A small lever with a sprung guide roller swings on this pin under a carriage block. Datum: the block's pocket roof, on the pin's axis; depths measured downward, in mm.

- Block: reamed 4 mm hole, 5.3 deep above the roof, then an M3 thread through to the top face, 12.9 above the roof.
- Lever: reamed 5 mm bore, 10.9 long. It must turn freely when the pin is tight, with about 0.2 end play.
- Side load on the lever: 85 N, acting 8.75 below the roof.
- Roller beside the pin: 13 diameter, axis 10.0 away, between 11.5 and 16.5 below the roof.
- Machine frame 25.5 below the roof.
- Fitted and removed from below with a hexagon key, with the block off the carriage.
- Dry indoor air, 300 a year.

The pin must be tight in the block while the lever stays loose, so it is a shoulder screw. The 4.97 mm journal is 11.1 mm long and seats on the pocket's roof, which leaves the 10.9 mm lever its 0.2 mm.

Above the shoulder, a 3.99 x 5 mm pilot locates the pin, and the M3 thread only pulls it home. Bending is greatest at the far end of the pilot's undercut, 3.79 mm in diameter and 0.8 mm above the roof: 85 x 9.55 = 812 N mm, or 152 MPa. Stainless 303 bears that and turns well. The journal and pilot are ground in one holding so that they share an axis; undercuts 0.8 mm wide give the wheel's corner room.

The roller's rim is 3.5 mm from the pin's axis. A 6.4 mm head clears it by 0.3 mm. The head is 3 mm high, for a broached 2.5 mm hexagon socket, 2 mm deep, with a drilled pilot for the chips. The frame is 11.4 mm below the head, too near for the key or for drawing out the 24 mm shank, so the block comes off the carriage first.

CAD program (CadQuery, mm):

```python
"""Rocker pin. Origin under the head; journal, pilot and thread toward +z, each behind its undercut.

+z is up, and the pocket's roof is at z = 11.1. BLOCK_LOW, BLOCK_TOP and PIVOT_LOW count from a level 7.2 below the roof.
"""

import math

import cadquery as cq

M3 = (3, 0.5, 2.5, 3.4)
EDGE = 0.4  # chamfer on the pin's two ends
BLOCK_LOW = -1.3
BLOCK_TOP = 20.1
AXLE_D = 3.99
AXLE_NECK = (2.3, 1)
ROCKER_H = 8.4
ROCKER_PLAY = 0.1
HUB_H = 2.5
PIVOT_HOLE = 5
JOURNAL_D, JOURNAL_L = PIVOT_HOLE - 0.03, ROCKER_H + HUB_H + 2 * ROCKER_PLAY  # the pin is screwed home on this shoulder, and the rocker stays free
PIVOT_PILOT = 5
PIVOT_LOW = BLOCK_LOW - HUB_H - ROCKER_PLAY
PIVOT_L, PIVOT_HEAD_D, PIVOT_HEAD_H = BLOCK_TOP - PIVOT_LOW, 6.4, 3
PIVOT_KEY, KEY_DEEP, KEY_DRILL, KEY_DRILL_DEEP = 2.5, 2, 2.6, 2.8  # hexagon socket, and its pilot with chip room
UNDERCUT_W, UNDERCUT_DEEP = 0.8, 0.1  # for the grinding wheel's corner


def hex_socket(across_flats, top, deep):
    corner = across_flats / math.sqrt(3)
    points = [(corner * math.cos(math.radians(a)), corner * math.sin(math.radians(a))) for a in range(0, 360, 60)]
    return cq.Workplane("XY").workplane(offset=top - deep).polyline(points).close().extrude(deep)


thread_from = JOURNAL_L + PIVOT_PILOT
steps = [(JOURNAL_D, 0, JOURNAL_L, JOURNAL_D - 2 * UNDERCUT_DEEP, UNDERCUT_W),
         (AXLE_D, JOURNAL_L, thread_from, AXLE_D - 2 * UNDERCUT_DEEP, UNDERCUT_W), (M3[0], thread_from, PIVOT_L, *AXLE_NECK)]
pin = cq.Workplane("XY").circle(PIVOT_HEAD_D / 2).extrude(-PIVOT_HEAD_H)
for diameter, start, end, neck_d, neck_l in steps:
    neck = cq.Workplane("XY").workplane(offset=start).circle(neck_d / 2).extrude(neck_l)
    land = cq.Workplane("XY").workplane(offset=start + neck_l).circle(diameter / 2).extrude(end - start - neck_l)
    pin = pin.union(neck).union(land)
pin = pin.faces("<Z or >Z").edges().chamfer(EDGE)

drill = cq.Workplane("XY").workplane(offset=-PIVOT_HEAD_H).circle(KEY_DRILL / 2).extrude(KEY_DRILL_DEEP)
pin = pin.cut(hex_socket(PIVOT_KEY, KEY_DEEP - PIVOT_HEAD_H, KEY_DEEP)).cut(drill)

result = pin
```
